Under the steering rail of a small indoor rover, a 3 mm plate spans between pillars and needs a support along the rail's line. The part stands on the deck and meets that plate's underside 20 mm higher. Measured from the middle of its own foot, x along the rail, four M3 rail screws come down at x = ±10 and ±30 and reach 6 mm below its top. Two brackets hold its front face at x = ±20, 13 mm up, each by an M4 screw that enters 6 mm. Steering can twist the rail with 10 N m about the vertical and tip it lengthwise with 5 N m. The nearest pillars stand at (±36, 16), 7 mm across flats. The yearly need is 500.

The support has to be exactly as high as the pillars beside it, so I start from 25 x 10 mm flat bar, stand it on edge and mill top and foot to 20 mm, within 0.05 mm. Bar bought as 20 mm can be a few tenths out, and that would bow the plate and the rail on it. The saw makes only the two ends.

A length of 70 mm takes all four rail screws with 5 mm beyond the outer ones. The tipping load of 5 N m over their 60 mm spread is about 83 N a screw, which M3 threads in 6061 hold; they are tapped 8 mm deep for 6 mm of screw.

The 10 mm thickness leaves 3.5 mm of metal on each side of those threads, and about 7 mm to the nearest pillar. The bracket holes are tapped M4 right through. They lie midway between the rail screws, so the threads never meet. Two plain 4.5 mm holes pass through near the middle. A drilling jig sets every hole.

The model, in FreeCAD:

```python
"""Cross support."""

import FreeCAD as App
import Part
from FreeCAD import Vector

SIDES = (1, -1)
CLEAR = {3: 3.4, 4: 4.5, 5: 5.5, 6: 6.6}  # clearance holes, ISO 273 medium


def both(*points):
    """Each point on the left, then mirrored on the right."""
    return [(side * x, y) for x, y in points for side in SIDES]


PILLAR_L = 20
RAIL_Y = -157
SUPPORT_L, SUPPORT_T, SUPPORT_TAP = 70, 10, 8
SUPPORT_SPARE = both((5, 8))  # x and height of two plain holes
ANGLE_X = 20
ANGLE_BACK_HOLE = 13
RAIL_PITCH = 20
RAIL_HOLES = [(x * RAIL_PITCH, RAIL_Y) for x in (1.5, -1.5, 0.5, -0.5)]

bar = Part.makeBox(SUPPORT_L, SUPPORT_T, PILLAR_L, Vector(-SUPPORT_L / 2, -SUPPORT_T / 2, 0))

holes = []
for x, _ in RAIL_HOLES:
    # M3 for the rail
    holes.append(Part.makeCylinder(3 / 2, SUPPORT_TAP, Vector(x, 0, PILLAR_L), Vector(0, 0, -1)))
for side in SIDES:
    # M4 for the angle brackets
    start = Vector(side * ANGLE_X, -SUPPORT_T / 2, ANGLE_BACK_HOLE)
    holes.append(Part.makeCylinder(4 / 2, SUPPORT_T, start, Vector(0, 1, 0)))
for x, z in SUPPORT_SPARE:
    start = Vector(x, -SUPPORT_T / 2, z)
    holes.append(Part.makeCylinder(CLEAR[4] / 2, SUPPORT_T, start, Vector(0, 1, 0)))

result = bar.cut(holes)
Part.show(result)
```
